Electronic units in a drone are screwed down onto a thin shelf. This part gives each screw its thread.

- Shelf: 2 mm plywood; it may be cut to suit.
- Screws: M3, from above, ending up to 8 mm below the shelf's top face. They are removed for service.
- The units' feet must lie flat on the shelf.
- Below the shelf 10 mm is free. Neighbouring screws are at least 28 mm apart.
- Load: units of up to 70 g at 4 g, so under 3 N, plus the pull of the tightened screw.
- Vibration at 70 to 90 Hz from the rotors.
- 1,600 a year.

Two millimetres of plywood can't hold an M3 thread, and a loose nut underneath can't be reached. The boss carries a brass insert and stays on the shelf.

Tightening the screw is the real load, and it pulls upward. An 18 mm flange, 1.5 mm thick, therefore sits under the shelf, so the pull presses it against the wood. The bond, about 200 mm², mainly stops it turning.

The 8 mm barrel passes through the shelf and ends flush with its top, so a unit's foot rests flat. Its 4 mm hole leaves 2 mm of wall round the insert. The barrel is 8 mm long and open below, so the longest screw doesn't bottom. A 0.4 mm chamfer leads it into the shelf.

It is sintered in PA12; pieces this small fill gaps between larger ones in the powder.

CAD program (CadQuery, mm):

```python
"""Shelf boss. Carries an insert flush with the shelf's top; its flange is bonded under the shelf."""

import cadquery as cq

GLUE = 0.1  # bond line
SHELF_T = 2
SHELF_BOSS = (18, 8, 8)  # flange, diameter, height


flange, diameter, height = SHELF_BOSS
boss = (
    cq.Workplane("XY")
    .circle(diameter / 2)
    .extrude(-height)
    .union(cq.Workplane("XY", origin=(0, 0, -SHELF_T - GLUE)).circle(flange / 2).extrude(-1.5))
    .faces(">Z")
    .edges()
    .chamfer(0.4)
    .faces(">Z")
    .workplane()
    .hole(4)
)

result = boss
```
